- Stiffens the back of a small control desk where it bolts to its arm.
- Datum: middle of the desk's width, and the outer face of its top; distances run down.
- Desk: folded 2 mm steel, 230 mm wide outside and 70 mm high, open below. The rear wall does not meet the side walls.
- Arm: 60 mm square tube behind the rear wall. Two M8 bolts on the middle line, 16 and 46 mm down.
- Handlebar: fixed in the side walls, 540 mm long.
- Load: a 300 N shove at one end of the bar.
- Valves and hoses fill the desk, so keep to the rear wall.
- 60 a year.

A shove at the bar's end wrenches the side walls, and the bolts sit in the middle of a separate 2 mm wall. Something must join the two. A flat plate across the whole inside, 226 mm wide, reaches both side walls and is welded to them and to the rear wall.

If it took the load alone, the moment at the arm's edge would be 300 × 240 mm = 72 Nm. A plate 60 mm high and 6 mm thick then sees 200 MPa, within S355. At 3 mm it would see 800 MPa and bend.

It starts 6 mm down, clear of the desk's bend, and stops 4 mm above the lower edge. Two 9 mm holes pass the bolts. The laser cuts everything in one go, and nothing needs machining.

The model, in CadQuery:

```python
"""Desk plate."""

import cadquery as cq

DESK_W = 230
DESK_H = 70
DESK_T = 2

DESK_BOLTS = (16, 46)
DESK_PLATE_T = 6

# Ties the desk's sides to its bolts
result = (
    cq.Workplane("XY")
    .moveTo((6 + DESK_H - 4) / 2, 0)
    .rect(DESK_H - 4 - 6, DESK_W - 2 * DESK_T)
    .extrude(DESK_PLATE_T)
    .cut(
        cq.Workplane("XY")
        .pushPoints([(z, 0) for z in DESK_BOLTS])
        .circle(9 / 2)
        .extrude(DESK_PLATE_T)
    )
)
```
